- Closes the rear end of a robot arm's counterbalance cylinder and passes its pull on to the pivot eye.
- Pull: 45 kN, rising and falling with every move of the arm.
- Datum: the axis of the pivot pin, along the cylinder.
- Eye: its face is 80 mm from the datum, with an M24 thread 35 mm deep. The eye must be set square to the cylinder's head and then locked.
- Barrel: begins at 115 mm, 90 mm outside, with an internal thread M76 × 2, 22 mm deep.
- Piston: comes back to 150 mm from the datum. The room behind it holds air only and must breathe through a filter with an M5 thread.
- Needed: 80 a year.

The pull passes through an M24 thread, so I turn the cap from 42CrMo4 bar, stud and plug in one piece, which saves a joint in the load path.

The stud goes 30 mm into the eye. Another 14 mm of thread stays free between eye and flange for a thin lock nut, so the eye can be turned square and fixed. A relief of 20 mm diameter ends the thread. It is the weakest section: 45 kN on 314 mm² is 143 MPa, moderate for a load that repeats.

The flange is 90 mm across like the barrel, and 15 mm thick. Behind it a relief lets the M76 × 2 thread run out, so the flange seats on the barrel's end. The plug stops at 133 mm, 17 mm short of the piston.

The breather hole lies 29 mm off the axis, clear of stud and nut, and runs right through. Two turning set-ups, one drilled hole, two milled flats and blackening finish the part. On a cap that is round all over, a spanner finds no hold to tighten the flange against the barrel or to undo it. So the flange has two flats 80 mm across, 10 mm high from the eye's side; the other 5 mm stay round, so the seat on the barrel stays whole.

The model, in CadQuery:

```python
"""Balancer cap. A thin nut locks the eye on its stud, square to the cylinder's head."""

import cadquery as cq

PITCH = {3: 0.5, 4: 0.7, 5: 0.8, 6: 1, 8: 1.25, 10: 1.5, 12: 1.75, 16: 2, 20: 2.5, 24: 3}  # ISO 261, coarse

BARREL_D = 90
CAP_THREAD = 76
EYE_REACH = 80
EYE_STUD = 30
CAP_BACK = 100
BARREL_START = 115
CAP_DEPTH = 22
RELIEF = (20, 6)
FLATS = (80, 10)  # for a spanner: width across, and height from the eye's side
BREATHER = cq.Plane(origin=(29, 0, CAP_BACK), xDir=(1, 0, 0), normal=(0, 0, -1))  # for the room behind the piston

cap = (
    cq.Workplane("XY", origin=(0, 0, EYE_REACH - EYE_STUD))
    .circle(24 / 2).extrude(CAP_BACK - RELIEF[1] - (EYE_REACH - EYE_STUD))
    .faces(">Z").workplane().circle(RELIEF[0] / 2).extrude(RELIEF[1])
    .faces(">Z").workplane().circle(BARREL_D / 2).extrude(BARREL_START - CAP_BACK)
    .faces(">Z").workplane().circle((CAP_THREAD - 3) / 2).extrude(4)
    .faces(">Z").workplane().circle(CAP_THREAD / 2).extrude(CAP_DEPTH - 8)
)

cap = (
    cap.copyWorkplane(cq.Workplane(BREATHER))
    .pushPoints([(0, 0)])
    .cboreHole(5 - PITCH[5], 5, 8)
)

flats = (
    cq.Workplane("XY", origin=(0, 0, CAP_BACK))
    .pushPoints([(0, side * (FLATS[0] + BARREL_D) / 2) for side in (-1, 1)])
    .box(BARREL_D, BARREL_D, 2 * FLATS[1])
)

result = cap.cut(flats)
```
